- Four of these hold a side cabinet's steel frame plate off a welded stand. Cables and drivers fill the space between.
- Datum: the outer face of the stand's rail. The rail has a 2.5 mm wall with a 6.6 mm hole, reached from inside.
- The frame plate's back is 160.7 mm away. The plate is 4.76 mm thick, with a 12.2 mm hole on the same axis.
- A sheet cover lies flat on the plate's outer face, so nothing may stand out there.
- The plate comes off together with its pillars.
- Load: 16 kg of cabinet, and a person leaning on it with 300 N; a quarter of this each.
- A driver tray passes 35 mm from the axis.
- Indoors, dry.
- 48 a year.

The pillar belongs to the frame plate, so it is welded there and screwed at the stand. That calls for weldable steel: S235 bright bar, 19.05 mm, sawn and turned at both ends.

A quarter of the load is 114 N. Taken as a plain cantilever over 160.7 mm, it gives 18.3 N m; on a section modulus of 680 mm³ that is 27 MPa. The full bar diameter bears on the rail, round an M6 thread 18 mm deep, which takes a screw from inside. Over the bar's 9.5 mm radius, the moment pulls that screw with about 1.9 kN, which an M6 carries easily.

At the other end a 12 mm spigot enters the plate's hole and sets the pillar's place for welding. It is only 3 mm long in a 4.76 mm plate. The 1.76 mm left over is a pocket for the weld, so the bead stays below the surface and the cover lies flat.

The model, in build123d:

```python
"""Cabinet pillar."""

import math
from collections import namedtuple
from functools import cache
from build123d import *

Z = Vector(0, 0, 1)
CUT = Mode.SUBTRACT
Thread = namedtuple("Thread", "pitch clear head sink key depth")
METRIC = {
    2.5: Thread(0.45, 2.9, 4.5, 5.5, 2, 6), 3: Thread(0.5, 3.4, 5.5, 6.35, 2.5, 8), 4: Thread(0.7, 4.5, 7, 8, 3, 10), 5: Thread(0.8, 5.5, 8.5, 9.5, 4, 12),
    6: Thread(1, 6.6, 10, 11, 5, 15), 8: Thread(1.25, 9, 13, 15, 6, 19), 10: Thread(1.5, 11, 16, 18, 8, 23),
    12: Thread(1.75, 13.5, 18, 20, 10, 26), 16: Thread(2, 17.5, 24, 26, 14, 30),
}
DRILL_POINT = 0.3  # height of a 118 degree point, in diameters


def facing(point, way):
    return Plane(Vector(point), z_dir=way).location


def outline(*points):
    """A closed outline through (a, b) or (a, b, corner radius)."""
    nodes = []
    for k, p in enumerate(points):
        here = Vector(*p[:2])
        if len(p) < 3 or not p[2]:
            nodes.append([here])
            continue
        back, on = ((Vector(*q[:2]) - here).normalized() for q in (points[k - 1], points[(k + 1) % len(points)]))
        half = math.acos(back.dot(on)) / 2
        reach, sag = p[2] / math.tan(half), p[2] / math.sin(half) - p[2]
        nodes.append([here + back * reach, here + (back + on).normalized() * sag, here + on * reach])
    with BuildSketch() as sketch:
        with BuildLine():
            for node, after in zip(nodes, nodes[1:] + nodes[:1]):
                if len(node) == 3:
                    ThreePointArc(*node)
                if (node[-1] - after[0]).length > 1e-6:
                    Line(node[-1], after[0])
        make_face()
    return sketch.sketch


def turned(profile, points=((0, 0, 0),), way=Z, mode=Mode.ADD):
    """Revolves a (radius, height) profile about way, at each point."""
    solid = Solid.revolve((Plane.XZ * outline(*profile)).faces()[0], 360, Axis.Z)
    add([solid.moved(facing(p, way)) for p in points], mode=mode)


def tap_drill(size):
    return math.floor((size - METRIC[size].pitch) * 10 + 0.51) / 10


def tapped(points, way, size, depth=None):
    """Blind threads, drilled three pitches deeper."""
    depth, core = depth or METRIC[size].depth, tap_drill(size)
    floor = depth + 3 * METRIC[size].pitch
    turned([(0, 0), (0, -floor - DRILL_POINT * core), (core / 2, -floor), (core / 2, -depth), (size / 2, -depth), (size / 2, 0)], points, way, CUT)


SHEET = 1.52
STAND_HALF = 540
PILLAR_D = 19.05
CABINET_X = 707
CABINET_FRAME = 4.76
CABINET_FRAME_X = CABINET_X - SHEET - CABINET_FRAME


@cache
def make_cabinet_pillar():
    """Its spigot is welded into the frame."""
    length, r = CABINET_FRAME_X - STAND_HALF, PILLAR_D / 2
    with BuildPart() as pillar:
        turned([(0, 0), (r, 0), (r, length), (6, length), (6, length + 3), (0, length + 3)])
        tapped([(0, 0, 0)], -Z, 6, 18)
    return pillar.part


result = make_cabinet_pillar()
```
